This part closes the power connection on a servo motor's side and anchors its lead. Datum: middle of the frame's pad, x across, y toward the motor's rear, z outward.

The pad is 22.2 x 36 mm, open inside over 16 x 29.8 mm but for a bar from y = -2.5 to 4.1, with M2.5 threads at x = ±14.2. A 1.5 mm soft gasket of the same outline must be squeezed to 1.15 mm. The power plug, 14 mm wide, from y = 4 to 14.4 and up to z = 9.9, has to come away with this part.

The 5 mm lead leaves toward -x at y = -9.9, z = 5.6. Its rubber bush has a 7.2 mm shank, 3.2 mm long, to be squeezed to 6.8 mm, and at its inner end a lip 7.8 mm across and 1.3 mm long. A hexagonal ring crimped on the lead, 7.5 mm across flats, lies from x = -5.1 to -2.1; a saddle on the frame stops it inward. Resist a 60 N pull and twisting.

IP65, live parts inside, up to 11.5 mm of height above the pad, 100,000 a year.

Live parts and the volume point to flame-retardant PBT-GF30, injection-moulded. A side core forms the bush's hole; everything else draws along z, the tall walls with 0.6 to 1° of draft. The bush's hole, the plug's seat, the stops and the screw holes are drawn straight, and need about 0.5° before the mould is made.

The hood is 10.35 mm high with 1.6 mm walls. With the 1.15 mm gap under it, it reaches 11.5 mm above the pad, which is all the height there is. Two ears, 4.2 mm thick, carry the screws. Under each is a stop of 1.15 mm, so tightening cannot crush the gasket.

For the lead there is a pocket with flanks 7.7 mm apart, which keep the hexagon from turning. Its end wall is 1.3 mm thick and slotted 5.4 mm wide: the lead passes, the ring does not, and a pull ends there. The 60 N still needs a test.

The bush sits in a boss with a 6.8 mm hole. A raised frame, 2 mm deep, seats the plug, which is bedded in it with sealant and so comes off with the hood. At the front end a rib ends in a peg that reaches 0.8 mm into the pad's opening, 0.2 mm from its front edge. It stops the hood forward and the gasket rearward; otherwise the screws place the hood, and the stops, 0.4 mm from the gasket's edges, keep it from sliding sideways.

CAD program (CadQuery, mm):

```python
"""Lead hood.

x and y are the brief's, but z = 0 is the face of the hood's foot, 1.15 mm outward from the pad.
Names that end in _Y and _Z are places on the motor: height from the shaft's axis, and distance along it from the flange.
"""

import cadquery as cq

AXIS_HEIGHT = 44  # from the shaft's axis to the top of the hood, on which the motor lies
ROOT_R = 0.6  # inside corners of castings and mouldings
CLEARANCE = {2: 2.4, 2.5: 2.9, 3: 3.4}
GASKET_WEB = 3.1
PAD = (22.2, 36)
PAD_R = 4
PAD_Y = -32.5
PAD_Z = 32.5
PAD_INSIDE = (PAD[0] - 2 * GASKET_WEB, PAD[1] - 2 * GASKET_WEB)
EAR_X, EAR_R, EAR_T = 14.2, 3.2, 4.2
POWER_Z = 43
POWER_BODY = (14, 7.8)
POWER_PLUG_Z = 36.5
POWER_POCKET_H = 2
HOOD_GAP = 1.15
HOOD_Y = PAD_Y - HOOD_GAP
HOOD_H, HOOD_WALL = AXIS_HEIGHT + HOOD_Y, 1.6
HOOD_ROOF = HOOD_H - HOOD_WALL
HOOD_PEG_X, HOOD_PEG, HOOD_PEG_L = 4.2, (3.6, 1.3), HOOD_GAP + 0.8
LEAD_Z = 22.6
LEAD_Y = -38.1
BUSH_HOLE = 6.8
BUSH_SHANK = 3.2
LEAD_H, BUSH_X = HOOD_Y - LEAD_Y, -PAD[0] / 2
CLAMP_AF, CLAMP_L, CLAMP_X, CLAMP_PLAY, CLAMP_WALL = 7.5, 3, -5.1, 0.2, 1.3
LEAD_D = 5
HOOD_SCREWS = [(-EAR_X, 0), (EAR_X, 0)]


def drafted(sketch, origin, amount, angle):
    """A sketch extruded with walls that lean in by the angle."""
    return cq.Workplane("XY", origin=origin).placeSketch(sketch).extrude(amount, taper=angle)


def pad_outline():
    """The lead hood's foot, with an ear for each screw."""
    x, y, root = PAD[0] / 2, PAD[1] / 2, 1.5
    outline = cq.Workplane("XY").moveTo(PAD_R - x, -y)
    for s in (1, -1):  # right half, then left half
        outline = (
            outline.lineTo(s * (x - PAD_R), -s * y)
            .tangentArcPoint((s * x, -s * (y - PAD_R)), relative=False)
            .lineTo(s * x, -s * (EAR_R + root))
            .tangentArcPoint((s * (x + root), -s * EAR_R), relative=False)
            .lineTo(s * EAR_X, -s * EAR_R)
            .threePointArc((s * (EAR_X + EAR_R), 0), (s * EAR_X, s * EAR_R))
            .lineTo(s * (x + root), s * EAR_R)
            .tangentArcPoint((s * x, s * (EAR_R + root)), relative=False)
            .lineTo(s * x, s * (y - PAD_R))
            .tangentArcPoint((s * (x - PAD_R), s * y), relative=False)
        )
    return outline.close()


def rounded(width, height, radius):
    return cq.Sketch().rect(width, height).vertices().fillet(radius).reset()


def power_plug_outline(grow=0):
    """The power plug's outline; its middle lies 1.3 mm toward the front from the plane's origin."""
    length = POWER_Z + POWER_BODY[1] / 2 - POWER_PLUG_Z
    outline = rounded(POWER_BODY[0] + 2 * grow, length + 2 * grow, 0.6 + grow)
    return outline.moved(cq.Location((0, (POWER_BODY[1] - length) / 2, 0)))


def hood_room():
    return drafted(rounded(*PAD_INSIDE, 1), (0, 0, 0), HOOD_ROOF, 1).faces(">Z").edges().fillet(ROOT_R)


lead, roof = LEAD_Z - PAD_Z, HOOD_ROOF + 0.2

hood = (
    drafted(rounded(PAD_INSIDE[0] + 2 * HOOD_WALL, PAD_INSIDE[1] + 2 * HOOD_WALL, 1 + HOOD_WALL), (0, 0, 0), HOOD_H, 1)
    .faces(">Z")
    .edges()
    .fillet(2)
)
hood = hood.union(pad_outline().extrude(EAR_T, taper=1))
foot_top = hood.faces("|Z").faces(">Z[1]").val()
hood = hood.newObject(foot_top.innerWires()[0].Edges()).fillet(ROOT_R)
hood = hood.union(drafted(rounded(6, BUSH_HOLE + 4, 1.5), (BUSH_X + 3, lead, 0), HOOD_H, 0.6))  # boss for the bush
hood = hood.cut(hood_room())

# Pocket for the lead's clamp: its flanks take a twist, its slotted wall a pull
flank, lip, wall, mouth = (CLAMP_AF + CLAMP_PLAY) / 2, BUSH_HOLE / 2 + 0.7, CLAMP_X - CLAMP_WALL, CLAMP_X + CLAMP_L
side, outer = -PAD_INSIDE[0] / 2 - 0.4, lip + CLAMP_WALL
pocket = [  # x from, x to, y from, y to
    (wall, CLAMP_X, -outer, outer),
    (wall, mouth, -outer, -flank),
    (wall, mouth, flank, outer),
    (side, CLAMP_X, lip, outer),
]
for x0, x1, y0, y1 in pocket:
    middle = ((x0 + x1) / 2, lead + (y0 + y1) / 2, roof)
    hood = hood.union(drafted(cq.Sketch().rect(x1 - x0, y1 - y0), middle, 0.6 - HOOD_ROOF, 0.6))

slot = LEAD_D / 2 + CLAMP_PLAY
notch = [
    (lead - slot - 0.2, 0),
    (lead + slot + 0.2, 0),
    (lead + slot, LEAD_H + slot),
    (lead - slot, LEAD_H + slot),
    (lead - slot - 0.2, 0),
]
hood = hood.cut(
    cq.Workplane("YZ", origin=(CLAMP_X - CLAMP_WALL / 2, 0, 0))
    .placeSketch(cq.Sketch().polygon(notch).vertices(">Y").fillet(slot - 0.1).reset())
    .extrude(CLAMP_WALL / 2 + 0.1, both=True)
)

# Seat for the power plug
seat = cq.Workplane("XY", origin=(0, POWER_Z - PAD_Z, HOOD_ROOF - POWER_POCKET_H))
hood = hood.union(seat.placeSketch(power_plug_outline(1.3)).extrude(POWER_POCKET_H + 0.2))
hood = hood.cut(seat.placeSketch(power_plug_outline(0.05)).extrude(POWER_POCKET_H))

# A rib that ends in a peg, which stops the hood forward on the pad and the gasket rearward on the hood
end = -PAD_INSIDE[1] / 2
hood = hood.union(
    drafted(rounded(HOOD_PEG[0] + 0.3, 2 * HOOD_PEG[1], 0.4), (HOOD_PEG_X, end + 0.4, roof), -roof, 0.6)
)
hood = hood.union(
    drafted(rounded(*HOOD_PEG, 0.4), (HOOD_PEG_X, end + HOOD_PEG[1] / 2 + 0.2, 0), -HOOD_PEG_L, 3)
)

hood = hood.cut(
    cq.Workplane("YZ", origin=(BUSH_X, lead, LEAD_H)).circle(BUSH_HOLE / 2).extrude(BUSH_SHANK + 0.3)
)

# stops that limit the gasket's squeeze
hood = hood.union(cq.Workplane("XY").pushPoints(HOOD_SCREWS).circle(EAR_R - 0.5).extrude(-HOOD_GAP))
hood = (
    hood.copyWorkplane(cq.Workplane("XY", origin=(0, 0, HOOD_H)))
    .pushPoints(HOOD_SCREWS)
    .hole(CLEARANCE[2.5])
)

result = hood
```
